Players see which way a ball-caged drone faces by a row of lights at its tail, and this part holds that row. Measure from the ball's vertical axis, y forward, and from the underside of two clamps: their M2 screws stand at x ±52.0, y -71.6 mm and come up from below through this part. A 2.5 mm frame plate lies 1.5 mm above that level, with 2 mm holes at x ±48.1, y -61.9 mm, which can hold the part until the screws go in. The self-adhesive light strip is 7 mm wide and about 124 mm long, stands up to 2 mm off its backing and must shine rearward and to both sides. All of it stays within 95 mm of the ball's centre, which is 22 mm above the datum level; knocks reach 650 m/s², and 2,000 are made a year.

A strip that has to be seen from behind and from both sides wants a curved wall. This one has a 110 mm radius, spans 32.5° each way and is 1.6 mm thick; together with its flange it is 9.5 mm high, room for the 7 mm strip.

The 1.4 mm flange along its top stiffens the wall and stands out 2.8 mm, beyond the lights, so that it meets a knock from above first. Two lugs 9.6 mm wide reach the clamp screws.

For assembly, two 2.1 mm pegs press into the plate's 2 mm holes and hold the part while the clamps are fitted. Bosses 3.6 mm across fill the 1.5 mm gap up to the plate, and the pegs end flush with its top.

The loads are slight, since the 2 g strip and the part's own 3 g or so at 650 m/s² pull with 3.3 N. PA6 is chosen because its pegs stand being pressed in. It is moulded, parting at the flange's top face, with 1° of draft on the wall.

CAD program (CadQuery, mm):

```python
"""Light carrier. Hangs from z = 0 under the two tail clamps, with its pegs in the tail braces; the strip sticks to the outside of its wall."""

import math
import cadquery as cq


def sin(degrees):
    return math.sin(math.radians(degrees))


def cos(degrees):
    return math.cos(math.radians(degrees))


def tan(degrees):
    return math.tan(math.radians(degrees))


DRAFT = 1
M2_CLEAR = 2.2
LEAD_IN = 0.3  # chamfer where one piece enters another
PLATE_T = 2.5
MOTOR_REACH = 55  # from the ball's axis to each motor; a tail brace is the frame plate's strip from a rear motor to a clamp screw
MOTOR_XY = MOTOR_REACH * cos(45)
CLAMP_R = 88.5
PEG_AT, PEG_HOLE = 10.5, 2  # along each tail brace from its clamp screw: takes a peg of the light carrier
CLAMP_TAB = 1.5
BAND_R, BAND_Y, BAND_SPAN = 110, -75, 32.5  # the wall's outer face: radius, place at the tail, degrees to each side
BAND_T, BAND_H, FLANGE_W, FLANGE_T = 1.6, 9.5, 2.8, 1.4
LUG_IN, LUG_OUT, LUG_W, LUG_EAR, SPARE_HOLE_AT = 8.5, 3.4, 9.6, 6, 7.6
PEG_D, PEG_BOSS_D = PEG_HOLE + 0.1, 3.6  # two pegs place it and hold it on the plate until the clamp screws are in


def clamp_point(angle):
    return CLAMP_R * cos(angle), CLAMP_R * sin(angle)


TAIL_BRACES = [(cq.Vector(*clamp_point(90 - side * 144)), cq.Vector(side * MOTOR_XY, -MOTOR_XY)) for side in (1, -1)]
PEGS = [(tip + (motor - tip).normalized() * PEG_AT).toTuple() for tip, motor in TAIL_BRACES]


def band(inner, outer, span):
    """A piece of the light bar's ring between two radii."""
    ends = [[(r * sin(a), BAND_Y + BAND_R - r * cos(a)) for a in (-span, 0, span)] for r in (inner, outer)]
    return (
        cq.Workplane("XY", origin=(0, 0, -FLANGE_T))
        .moveTo(*ends[1][0])
        .threePointArc(ends[1][1], ends[1][2])
        .lineTo(*ends[0][2])
        .threePointArc(ends[0][1], ends[0][0])
        .close()
    )


carrier = band(BAND_R - BAND_T, BAND_R + FLANGE_W, BAND_SPAN).extrude(FLANGE_T)

for side in (1, -1):
    angle = 270 + side * 36
    clamp = cq.Plane(origin=(*clamp_point(angle), -FLANGE_T), xDir=(cos(angle), sin(angle), 0), normal=(0, 0, 1))
    lug = (
        cq.Workplane(clamp)
        .center((LUG_OUT - LUG_IN) / 2, 0)
        .box(LUG_IN + LUG_OUT, LUG_W, FLANGE_T, centered=(True, True, False))
        .edges("|Z")
        .fillet(2.5)
    )
    ear = (
        cq.Workplane(clamp)
        .center(-2.6, side * (LUG_W + LUG_EAR - 4) / 2)
        .box(LUG_IN + 1.3, LUG_EAR + 4, FLANGE_T, centered=(True, True, False))
        .edges("|Z")
        .fillet(1.5)
    )
    holes = (
        cq.Workplane(clamp)
        .pushPoints([(0, 0), (-0.6, side * SPARE_HOLE_AT)])
        .circle(M2_CLEAR / 2)
        .extrude(FLANGE_T)
    )
    carrier = carrier.union(lug).union(ear).cut(holes)

peg_top = CLAMP_TAB + PLATE_T
peg = (
    cq.Workplane("XZ")
    .polyline([
        (0, -FLANGE_T),
        (PEG_BOSS_D / 2 + 0.2, -FLANGE_T),
        (PEG_BOSS_D / 2 + 0.2, 0),
        (PEG_BOSS_D / 2, 0),
        (PEG_BOSS_D / 2 - CLAMP_TAB * tan(DRAFT), CLAMP_TAB),
        (PEG_D / 2, CLAMP_TAB),
        (PEG_D / 2, peg_top - LEAD_IN),
        (PEG_D / 2 - LEAD_IN, peg_top),
        (0, peg_top),
    ])
    .close()
    .revolve(360, (0, 0), (0, 1))
)
for point in PEGS:
    carrier = carrier.union(peg.translate(point))

wall_h = BAND_H - FLANGE_T
wall_top = band(BAND_R - BAND_T, BAND_R, BAND_SPAN).val()
wall_foot = wall_top.offset2D(-wall_h * tan(DRAFT), "intersection")[0].translate(cq.Vector(0, 0, -wall_h))
wall = cq.Solid.makeLoft([wall_top, wall_foot], True)
carrier = carrier.union(cq.Workplane(obj=wall))

result = carrier
```
